Design the holder in which a rover's camera head is set by hand anywhere from level to 15 degrees down, and then locked. The datum is the tilt axis; forward and up are positive, in mm.

The head is 200 wide. It reaches 34 above and below the axis, 33 forward and 28 back; its cooling fins run on to 66 back, past the mast's posts. Each side has two M5 threads: one on the axis, one 20 above it. M5 flange bolts are used, and a spanner reaches them from the front.

Below lies a beam with its top face at -41, taking two M5 screws 140 apart at 30 behind the axis. The mast's posts begin 40 behind it. A stereo camera sits on top of the head, so leave the space above it free.

Everything on the holder weighs about 1 kg, with jolts of 3 g. Five a year.

A cradle with a cheek on each side holds the head at both ends of its axis, so the 30 N of a jolt doesn't twist it. Folded 3 mm 5052 gives that in two bends, with the cheeks 200 mm apart inside.

Each cheek has a 5.5 mm hole on the axis and a curved slot of 20 mm radius over it, just 15 degrees long. The second bolt runs in the slot, locks the tilt and stops it at both ends.

The floor lies on the beam and takes its two screws. It can't run right to the front: at 15 degrees the head's lower front edge dips to about -41 mm, while the floor's upper face is at -38 mm. I end the floor 8 mm ahead of the axis, and the edge swings down in front of it.

The cheeks stop at 32 mm, below the head's top, and the rear edge stays 1 mm off the posts. Tumbled and left bare.

The model, in CadQuery:

```python
"""Camera bracket. The sensor housing tilts between its cheeks; a second screw in an arc locks each side."""

import math

import cadquery as cq

CLEAR = {3: 3.4, 4: 4.5, 5: 5.5, 6: 6.6, 8: 9}  # clearance holes
THICK, THICK_R = 3, 4  # structural sheet and its inside bend radius
THICK_BEND = THICK + THICK_R
PROFILE = 20
MAST_Y = -205
MAST_HALF = 40
MAST_FRONT = MAST_Y - MAST_HALF - PROFILE / 2
SENSOR_BEAM_Z = 495
BRACKET_SCREW_X = 70
HEAD_W = 200
HEAD_H = 68
HEAD_FRONT = 33
HEAD_Y = -295
HEAD_Z = 546
HEAD_LOCK = 20
HEAD_TILT = 15
CRADLE_FRONT = 8  # the bracket's floor ends so far ahead of the tilt axis
SIDES = (-1, 1)


def polar(radius, angle):
    """A point at an angle in degrees around the tilt axis."""
    return radius * math.cos(math.radians(angle)), radius * math.sin(math.radians(angle))


CRADLE_DROP = HEAD_Z - SENSOR_BEAM_Z - PROFILE / 2
CRADLE_SEATS = [(s * BRACKET_SCREW_X, MAST_FRONT - PROFILE / 2 - HEAD_Y) for s in SIDES]

half, top, rear = HEAD_W / 2 + THICK, HEAD_H / 2 - 2, MAST_FRONT - HEAD_Y - 1
depth, height = rear + HEAD_FRONT, top + CRADLE_DROP

inside = (
    cq.Workplane("XY", origin=(0, -HEAD_FRONT, THICK - CRADLE_DROP))
    .box(HEAD_W, depth, height - THICK, centered=(True, False, False))
    .edges("|Y and <Z")
    .fillet(THICK_R)
)
bracket = (
    cq.Workplane("XY", origin=(0, -HEAD_FRONT, -CRADLE_DROP))
    .box(2 * half, depth, height, centered=(True, False, False))
    .edges("|Y and <Z")
    .fillet(THICK_BEND)
    .cut(inside)
    .edges("|X and >Z")
    .fillet(4)
)

# the housing's chin dips here
chin = cq.Workplane("XY", origin=(0, -CRADLE_FRONT - HEAD_FRONT, -CRADLE_DROP)).box(
    2 * half, HEAD_FRONT, THICK_BEND + 2, centered=(True, False, False)
)

pivot = cq.Workplane("YZ").circle(CLEAR[5] / 2).extrude(half, both=True)
near, far = HEAD_LOCK - CLEAR[5] / 2, HEAD_LOCK + CLEAR[5] / 2
start, middle, end = 90, 90 + HEAD_TILT / 2, 90 + HEAD_TILT
swing = (
    cq.Workplane("YZ")
    .moveTo(*polar(near, start))
    .threePointArc(polar(near, middle), polar(near, end))
    .tangentArcPoint(polar(far, end), relative=False)
    .threePointArc(polar(far, middle), polar(far, start))
    .tangentArcPoint(polar(near, start), relative=False)
    .close()
    .extrude(half, both=True)
)

screws = (
    cq.Workplane("XY", origin=(0, 0, -CRADLE_DROP))
    .pushPoints(CRADLE_SEATS)
    .circle(CLEAR[5] / 2)
    .extrude(THICK)
)

result = bracket.cut(chin).cut(pivot).cut(swing).cut(screws)
```
